This is the deck and side skirt over two wheels on one side of a container carrier, 4,440 mm long between its neighbours. Across the vehicle, measured from its centreline, it joins a girder flange whose edge is at 420 mm and five ribs that end at 1,495 mm; flange and ribs top out 1,475 mm above ground, and the ribs' outer ends reach down to 1,285 mm. From its inner end, the wheel centres are at 1,790 and 3,340 mm, with tyres 1,226 mm high that rise 50 mm and swing out under the skirt at full lock, and M20 bolts for box guides pass at 77.5, 652.5, 3,967.5 and 4,362.5 mm, each time at 1,300 and 1,445 mm from the centreline. From 3,800 mm to the outer end, a box seat 200 mm wide and 20 mm thick is welded on top, its middle 1,129.5 mm from the centreline; a bar on edge under the deck leads its load into the last two ribs. People walk on it, box loads go into the ribs, and 120 are needed a year.

Ribs carry the box, so this part needs only the stiffness of a deck. I laser cut it from 5 mm S355 and fold it once, with a 10 mm inner radius. The bend stiffens the outer edge and saves a long weld between deck and skirt.

The deck reaches in to 390 mm from the centreline, which laps the girder flange by 30 mm for a fillet weld. The skirt lies against the ribs' ends and stops level with them at 1,285 mm.

A tyre that has risen 50 mm tops out at 1,276 mm, only 9 mm under that edge. Each wheel therefore gets an arch up to 1,390 mm, 1,060 mm wide at the foot and 700 mm at the top, with 120 mm corner radii. Eight 22 mm holes pass the guide bolts. Arches and holes are not symmetrical along the length, so the piece is handed.

CAD program (CadQuery, mm):

```python
"""Right wing: x from the vehicle's centreline, z up from the ground; the inner end lies at y = 1240."""

import cadquery as cq

DECK_HALF = 1500
DECK_Z = 1480
DECK_T = 5
SKIRT_Z = 1285
FRAME_Z = DECK_Z - DECK_T
BOGIE_Y, HALF_BASE = 3805, 775
AXLE_YS = (BOGIE_Y - HALF_BASE, BOGIE_Y + HALF_BASE)
WING_Y0, WING_Y1, WING_X = 1240, 5680, 390
ARCH_Z, ARCH_TOP, ARCH_FOOT = 1390, 700, 1060
GUIDE_X = 1245
GUIDE_W = DECK_HALF - GUIDE_X
GUIDE_BOLT_PITCH = 145
GUIDE_BOLT_IN = 77.5
OUTER_GUIDE_L = 550
INNER_GUIDE_L = 730
OUTER_GUIDE_Y, INNER_GUIDE_Y = WING_Y1 - OUTER_GUIDE_L / 2, WING_Y0 + INNER_GUIDE_L / 2
CLEAR = {3: 3.4, 4: 4.5, 6: 6.6, 8: 9, 10: 11, 12: 13.5, 16: 17.5, 20: 22, 22: 23, 24: 26}  # clearance holes
BEND_IN = 2 * DECK_T
BEND_OUT = BEND_IN + DECK_T

hand = 1

wing = (
    cq.Workplane("XZ", origin=(0, hand * (WING_Y0 + WING_Y1) / 2, 0))
    .moveTo(DECK_HALF, SKIRT_Z)
    .lineTo(DECK_HALF, DECK_Z - BEND_OUT)
    .tangentArcPoint((-BEND_OUT, BEND_OUT), relative=True)
    .lineTo(WING_X, DECK_Z)
    .lineTo(WING_X, FRAME_Z)
    .lineTo(DECK_HALF - BEND_OUT, FRAME_Z)
    .tangentArcPoint((BEND_IN, -BEND_IN), relative=True)
    .lineTo(DECK_HALF - DECK_T, SKIRT_Z)
    .close()
    .extrude((WING_Y1 - WING_Y0) / 2, both=True)
)

for y in AXLE_YS:
    arch = (
        cq.Workplane("YZ", origin=(DECK_HALF, hand * y, 0))
        .polyline([
            (ARCH_FOOT / 2, SKIRT_Z),
            (ARCH_TOP / 2, ARCH_Z),
            (-ARCH_TOP / 2, ARCH_Z),
            (-ARCH_FOOT / 2, SKIRT_Z),
        ])
        .close()
        .extrude(-DECK_T)
        .edges("|X").edges(">Z")
        .fillet(120)
    )
    wing = wing.cut(arch)

for length, middle in ((OUTER_GUIDE_L, OUTER_GUIDE_Y), (INNER_GUIDE_L, INNER_GUIDE_Y)):
    guide_bolts = (
        cq.Workplane("XY", origin=(GUIDE_X + GUIDE_W / 2, hand * middle, FRAME_Z))
        .rarray(GUIDE_BOLT_PITCH, length - 2 * GUIDE_BOLT_IN, 2, 2)
        .circle(CLEAR[20] / 2)
        .extrude(DECK_T)
    )
    wing = wing.cut(guide_bolts)

result = wing
```
